**Job:** support the lower run of a roller chain in a crawler's drive bay, and carry the shoe that presses on the upper run.

**Datum:** a raised pad, and the line of two M4 screws on it, 16 mm apart along the chain. The pad reaches 5 mm each side of that line. The bay floor is 4.5 mm lower.

- Chain: centre 17.5 mm from the screws' line, 13.5 mm wide over its pins. Its plates' lower edges run 1.0 mm above the pad, straight for 85 mm.
- Shoe: underside 30.7 mm above the pad, on a 12 mm stack of shims. The M4 screws clamp shoe and shims down through this piece.
- Load: up to 50 N at each end of the straight run.
- Room: 6.2 mm behind the screws' line, 25.2 mm on the chain's side.
- The chain runs greased, in both directions.
- 480 a year.

The chain slides on this piece, so it is acetal, which runs quietly against steel plates and needs little grease. It is milled from plate.

One piece does both jobs. A rail 84 mm long stands on the bay floor under the chain's straight run, and is 19 mm wide, to the far ends of the pins. Because the floor backs it, the 50 N loads only press it down. Both ends have 1.5 mm ramps, as the chain comes from either side.

Beside it, a post 14 × 28 mm rises 18.7 mm from the pad, which leaves exactly the shims' 12 mm below the shoe. It stops 1.75 mm short of the chain's pins. Two 4.5 mm holes pass the M4 screws. The shape is symmetrical along the chain, so it can be turned end for end to face either way.

CAD program (OpenSCAD, mm):

```openscad
// Chain guide. A post that stands on a pad at z = 0, and beside it, on the floor, the rail for the chain's lower run.

$fn = 96;
eps = 0.01;

SIDES = [-1, 1];
CLEAR = 4.5;  // for an M4 screw
CHAIN_PITCH = 9.525;
CHAIN_PLATE = 8.2;
CHAIN_W = 13.5;
CHAIN_SPAN = 17;
SPROCKET_TEETH = 10;
SPROCKET_R = CHAIN_PITCH / 2 / sin(180 / SPROCKET_TEETH);
WHEEL_D = 150;
AXLE_Z = WHEEL_D / 2;
WHEELBASE = 161.5;  // a little under 17 pitches, so that the chains go on slack
BODY_BOTTOM = 49;
FLOOR_T = 5;
FLOOR_Z = BODY_BOTTOM + FLOOR_T;
PAD_Z = 58.5;

// The angle at which so many links at each end of a run take up its slack.
function lean(links) = acos(1 - (CHAIN_SPAN - WHEELBASE / CHAIN_PITCH) / (2 * links));

LOWER_LEAN = 4;
UPPER_LEAN = 7;
CHAIN_PLAY = 0.05;
RAIL_TOP = AXLE_Z - SPROCKET_R + LOWER_LEAN * CHAIN_PITCH * sin(lean(LOWER_LEAN)) - CHAIN_PLATE / 2 - CHAIN_PLAY;
SHOE_Z = AXLE_Z + SPROCKET_R - UPPER_LEAN * CHAIN_PITCH * sin(lean(UPPER_LEAN)) + CHAIN_PLATE / 2 + CHAIN_PLAY;
GUIDE_L = 28;
GUIDE_W = 14;
GUIDE_PAD = 10;
GUIDE_REACH = 17.5;
GUIDE_SCREW_Y = 8;
GUIDE_RAMP = 1.5;
RAIL_L = 84;
GUIDE_TIP = GUIDE_REACH + CHAIN_W / 2;  // from the screws to the far side of the chain
SHOE_SHIMS = 4;
SHOE_SHIM_T = 3;
GUIDE_TOP = SHOE_Z - SHOE_SHIMS * SHOE_SHIM_T;

GUIDE_BACK = -GUIDE_PAD / 2;
RAIL_BACK = GUIDE_PAD / 2 + 0.3;

// The rail, with a ramp at each end of its top.
module rail() {
    h = RAIL_TOP - FLOOR_Z;
    translate([RAIL_BACK, 0, FLOOR_Z - PAD_Z])
        rotate([90, 0, 90])
            linear_extrude(GUIDE_TIP - RAIL_BACK)
                polygon([
                    [-RAIL_L / 2, 0],
                    [RAIL_L / 2, 0],
                    [RAIL_L / 2, h - GUIDE_RAMP],
                    [RAIL_L / 2 - GUIDE_RAMP, h],
                    [-RAIL_L / 2 + GUIDE_RAMP, h],
                    [-RAIL_L / 2, h - GUIDE_RAMP]
                ]);
}

module post() {
    translate([GUIDE_BACK, -GUIDE_L / 2, 0])
        cube([GUIDE_W, GUIDE_L, GUIDE_TOP - PAD_Z]);
}

difference() {
    union() {
        rail();
        post();
    }
    for (s = SIDES)
        translate([0, s * GUIDE_SCREW_Y, -eps])
            cylinder(d = CLEAR, h = GUIDE_TOP - PAD_Z + 2 * eps);
}
```
